- The heart of a drive ball on which a hospital robot rolls in any direction.
- A urethane tyre is cast round it, to a finished diameter of 127. The moulder wants at least 8 of rubber everywhere.
- Datum: the ball's centre. Two mould pins, 4 in diameter, hold the part central from opposite sides on one axis while the rubber cures.
- Load: 382 N of weight, and up to 11 N m of driving torque through the bond.
- It turns at up to 165 rpm about any axis, so it must be balanced.
- Mop water may reach the rubber's surface, but not this part. The pins leave two holes through the rubber; a urethane plug, 4 in diameter and 10 long, is glued into each.
- 45 a year.

The rubber needs even thickness, or the ball would roll unevenly. So the core is a plain sphere, 107 in diameter, which leaves 10 of urethane all round.

I turn it from solid 6061-T6 bar, half a sphere in each chucking; the first cut runs past the equator, so soft jaws can hold it for the second. A hollow core would be lighter than this 1.7 kg, but needs two halves and a joint that stays balanced.

Each pole has a small flat, 12 across, where a drill starts square. A reamed hole, 4 in diameter and 8 deep, takes the mould's pin there. Both holes lie on the turning axis, so the core sits central in the mould.

The model, in CadQuery:

```python
"""Ball core. The mould's two pins centre it by the holes in its poles."""

import math
import cadquery as cq

CORE_D = 107
CHAPLET_D = 4
CHAPLET_SEAT = 8


def reamed(body, face, d, depth):
    """Blind dowel holes, with the pilot drill's run-on."""
    pilot = round(d, 1) - (0.1 if d < 3.5 else 0.2)
    return (
        body.faces(face).workplane(origin=(0, 0, 0)).hole(d, depth)
        .faces(face).workplane(origin=(0, 0, 0)).hole(pilot, depth + 0.6)
    )


r = CORE_D / 2
pole = math.sqrt(r**2 - 6**2)

part = (
    cq.Workplane("XZ")
    .moveTo(0, -pole)
    .lineTo(6, -pole)
    .threePointArc((r, 0), (6, pole))
    .lineTo(0, pole)
    .close()
    .revolve(360, (0, 0, 0), (0, 1, 0))
)
for face in ("<Z", ">Z"):
    part = reamed(part, face, CHAPLET_D, CHAPLET_SEAT)

result = part
```
